- Role: lead a long tie rod blind through an equipment bay, and act as the pivot about which a battery pack is set.
- Datum: inner face of the bay's front guard plate. The aft guard's inner face is at 269 mm. Both are 2 mm thick, with 16.3 mm holes on the axis, and must hold the part lengthwise.
- The pack's end plate lies from 291 to 296 mm and turns by 8° each way on a 16.1 mm hole.
- The rod is 10 mm in diameter with a pointed tip, and comes in from the aft end.
- While the hull is open, up to 81 N of battery weight can rest on the pivot.
- Dry. Forty a year.

A 12 mm bore gives the 10 mm rod 1 mm all round. At the aft mouth a funnel opens to 14.8 mm over 2.5 mm, so that the rod's tip finds its way in unseen.

Between the guards the tube is 18 mm across, and its ends are turned down to 16 mm. The two shoulders, 269 mm apart, stop it sliding through either hole, so no clip or screw is needed.

The aft end runs on to 297 mm, 1 mm past the pack's plate, and is its journal. With 81 N about 22 mm beyond the guard, the 16/12 mm section bends at some 7 MPa. That suits drawn 6061 tube, which needs turning only at its ends.

CAD program (FreeCAD, mm):

```python
"""Guide tube."""

import FreeCAD as App
import Part
from FreeCAD import Vector

BAY_L = 305
BAND = 16
SPIGOT_L = 18
BAY_TUBE_L = BAY_L - 2 * (BAND + SPIGOT_L)
GUIDE_D, GUIDE_END, GUIDE_BORE, GUIDE_NOSE, GUIDE_TAIL, GUIDE_FUNNEL = 18, 16, 12, 6, 28, 2.5

length, end = BAY_TUBE_L + 2 * BAND, GUIDE_END / 2
outline = [
    (-GUIDE_NOSE, GUIDE_BORE / 2),
    (-GUIDE_NOSE, end - 0.5),
    (-GUIDE_NOSE + 0.5, end),
    (0, end),
    (0, GUIDE_D / 2),
    (length, GUIDE_D / 2),
    (length, end),
    (length + GUIDE_TAIL - 0.3, end),
    (length + GUIDE_TAIL, end - 0.3),
    (length + GUIDE_TAIL, end - 0.6),
    (length + GUIDE_TAIL - GUIDE_FUNNEL, GUIDE_BORE / 2),  # the funnel leads the tie rod's point in
]
points = [Vector(x, r, 0) for x, r in outline]
profile = Part.Face(Part.makePolygon(points + points[:1]))
tube = profile.revolve(Vector(0, 0, 0), Vector(1, 0, 0), 360)

result = tube
Part.show(result)
```
